Design the outer support for a pivot pin in the chassis of a 600 kg warehouse robot. The pin's inner end sits in a welded girder; your part holds the outer end.

- Pin: 20 mm, horizontal, its axis 47.5 mm above a milled pad on the steel base plate.
- Pad: 28 mm along the pin, 92 mm across it, with 10 mm corner radii. The plate under it is 7.5 mm thick and may be drilled and tapped to suit.
- Inboard neighbour: a swinging hub, whose bush flange ends 3.5 mm outboard of the pad's inner edge. Don't touch it.
- A circlip on the pin bears on your outer face, 24 mm outboard of the pad's inner edge.

The robot hangs on the pins, so the pin pulls this part up, away from the plate, with up to 1.5 kN in the hardest stop. Allow double for shocks. The girder's hole is reamed from a jig on the same pad, so a replacement block must return to the same place without adjustment.

The pull is upward, so the foot needs a screw on each side of the pin. I mill the block from 6061-T6, 20 mm thick, with outline and bore cut in one set-up so that the axis stays true to the sole.

Two M8 screws stand 28 mm either side of the axis and, with the pull doubled for shocks, take 1.5 kN each. The foot is 74 mm long and 18 mm high. At the post's edge the moment is 1500 × 12 = 18 Nm, about 21 MPa with the dowel hole counted. Stiffness is what the height buys.

Screws in clearance holes can't repeat a position, so two 5 mm dowels, 16 mm either side of the axis, enter reamed holes 12 mm deep in the sole. The post is 32 mm wide and leaves 6 mm round the bore. Its 5.5 mm inside radii suit an ordinary cutter and end where the screw heads begin. Both mouths of the bore are chamfered 0.5 mm to lead the pin in.

The part in CadQuery (millimetres):

```python
"""Pivot block. Holds the pin's outer end, dowelled to a milled pad; the pin runs along z, and the foot lies toward -y."""

import cadquery as cq

CLEAR = {3: 3.4, 4: 4.5, 5: 5.5, 6: 6.6, 8: 9, 10: 11}  # ISO 273 clearance holes
LEAD_IN = 0.5
SKIM = 0.5  # milled off a weldment where a part must sit true
PIN_D = 5
BASE_Z, STEEL = 25, 8
FLOOR = BASE_Z + STEEL
SEAT_Z = FLOOR - SKIM
PIVOT_Z = 80
PIVOT_D = 20
BLOCK_T = 20
BLOCK_L = 74
BLOCK_FOOT = 18
BLOCK_SCREW_Y = 28
DOWEL_Y = 16
DOWEL_PLAY = 0.02
DOWEL_DRILL = 4.8
DOWEL_DEEP = 12


sole, half = SEAT_Z - PIVOT_Z, PIVOT_D / 2 + 6
foot_top = sole + BLOCK_FOOT

bearing = (
    cq.Workplane("XY")
    .moveTo(half, 0)
    .lineTo(half, foot_top)
    .lineTo(BLOCK_L / 2, foot_top)
    .lineTo(BLOCK_L / 2, sole)
    .lineTo(-BLOCK_L / 2, sole)
    .lineTo(-BLOCK_L / 2, foot_top)
    .lineTo(-half, foot_top)
    .lineTo(-half, 0)
    .threePointArc((0, half), (half, 0))
    .close()
    .moveTo(0, 0)
    .circle(PIVOT_D / 2)
    .extrude(BLOCK_T)
)
bearing = (
    bearing.edges("|Z")
    .edges(cq.selectors.BoxSelector((-half - 1, foot_top - 1, -1), (half + 1, foot_top + 1, BLOCK_T + 1)))
    .fillet(5.5)
)
bearing = (
    bearing.edges("%CIRCLE")
    .filter(lambda e: abs(e.radius() - PIVOT_D / 2) < 0.1)
    .chamfer(LEAD_IN)
)

bearing = (
    bearing.copyWorkplane(cq.Workplane("XZ", origin=(0, sole, BLOCK_T / 2)))
    .pushPoints([(BLOCK_SCREW_Y, 0), (-BLOCK_SCREW_Y, 0)])
    .hole(CLEAR[8], BLOCK_FOOT)
)

dowel_r = (PIN_D + DOWEL_PLAY) / 2
dowel_hole = (
    cq.Workplane("XY", origin=(DOWEL_Y, sole, BLOCK_T / 2))
    .moveTo(0, 0)
    .lineTo(dowel_r, 0)
    .lineTo(dowel_r, DOWEL_DEEP)
    .lineTo(DOWEL_DRILL / 2, DOWEL_DEEP)
    .lineTo(0, DOWEL_DEEP + 0.3 * DOWEL_DRILL)  # the drill's point
    .close()
    .revolve(360, (0, 0, 0), (0, 1, 0))
)
bearing = bearing.cut(dowel_hole).cut(dowel_hole.mirror("YZ"))

result = bearing
```
